- Carries a magnetic encoder ring on a hollow motor shaft, and clamps the row of parts on that shaft.
- Datum: rear face of the shim that ends the row; distances run rearward.
- Shaft: M27 × 1 thread, ending at 4.7 mm. Clamping torque 8 Nm, about 1.5 kN, with medium thread locker.
- Shim: 33 mm outside.
- Encoder ring: 50.5 × 64.5 mm, 1.5 mm thick, its back at 6.7 mm, bonded.
- Reading chip: on a fixed board behind the ring, its face at 8.7 mm, which leaves a gap of 0.5 mm.
- Fixed dust wall: 34 mm bore from 1.2 to 2.7 mm; behind it a rim of 66 mm bore.
- A second encoder's disc, 44 mm across, starts at 5.5 mm, inside the first ring, and turns separately.
- Speed up to 3,500 rpm; dry and enclosed. Only the rear is open to a tool.
- Yearly need: 1,000.

One piece can be both nut and ring carrier, which saves a nut where there is little length. It is turned from aluminium 6061, light for a part at motor speed. Thread and ring seat are cut in one chucking, and the face that meets the shim is then turned on a threaded arbor, so the ring runs true.

A 33 mm neck passes the dust wall with 0.5 mm to spare a side. Behind the wall the hub spreads to 64.5 mm, 0.75 mm clear of the rim. A 50.44 mm spigot, 1.2 mm high, centres the encoder ring and leaves room for the bond.

The middle is a 47 mm cup, so the second disc can turn inside it: 1.5 mm clear at the side and 0.6 mm at the floor. That floor is 1.7 mm thick. Two 3 mm holes through it, on a 39 mm circle, take a pin spanner from the rear.

The shim's thickness sets the ring's reading gap, so the hub itself needs no adjustment.

The model, in CadQuery:

```python
"""Motor encoder hub. Also the nut that clamps bearings, sleeve, rotor and brake hub against the shaft's shoulder; the shim under it sets its reading gap.
z runs rearward; the shim's rear face, from which the brief measures, is at NUT_Z = 78.3."""

import cadquery as cq

EDGE = 0.3
SHOULDER_D = 33
NUT_THREAD_D = 27
SHIM_Z = 77.8
SHIM_T = 0.5
NUT_Z = SHIM_Z + SHIM_T
TRACK_Z = 85
MOTOR_TRACK_BORE = 50.5
MOTOR_TRACK_D = 64.5
TRACK_PLAY = 0.06
CUP_Z, CUP_FLOOR_Z, CUP_BORE, SPANNER_PCD, SPANNER_HOLE_D = 81.5, 83.2, 47, 39, 3


def contour(corners):
    """Points (radius, z) of a turned contour. A corner is (diameter, z), or (diameter, z, chamfer)."""
    points = []
    for k, (d, z, *broken) in enumerate(corners):
        here = cq.Vector(d / 2, z)
        if not broken:
            points.append((here.x, here.y))
            continue
        for other in (corners[k - 1], corners[(k + 1) % len(corners)]):
            point = here + (cq.Vector(other[0] / 2, other[1]) - here).normalized() * broken[0]
            points.append((point.x, point.y))
    return points


MOTOR_HUB = [(NUT_THREAD_D, NUT_Z), (SHOULDER_D, NUT_Z, EDGE), (SHOULDER_D, CUP_Z), (MOTOR_TRACK_D, CUP_Z, EDGE), (MOTOR_TRACK_D, TRACK_Z),
             (MOTOR_TRACK_BORE - TRACK_PLAY, TRACK_Z), (MOTOR_TRACK_BORE - TRACK_PLAY, TRACK_Z + 1.2, EDGE), (CUP_BORE, TRACK_Z + 1.2),
             (CUP_BORE, CUP_FLOOR_Z), (NUT_THREAD_D, CUP_FLOOR_Z)]

spanner_holes = (
    cq.Workplane("XY", origin=(0, 0, CUP_Z))
    .polarArray(SPANNER_PCD / 2, 0, 360, 2)
    .circle(SPANNER_HOLE_D / 2)
    .extrude(CUP_FLOOR_Z - CUP_Z)
)

result = (
    cq.Workplane("XZ")
    .polyline(contour(MOTOR_HUB))
    .close()
    .revolve(360, (0, 0, 0), (0, 1, 0))
    .cut(spanner_holes)
)
```
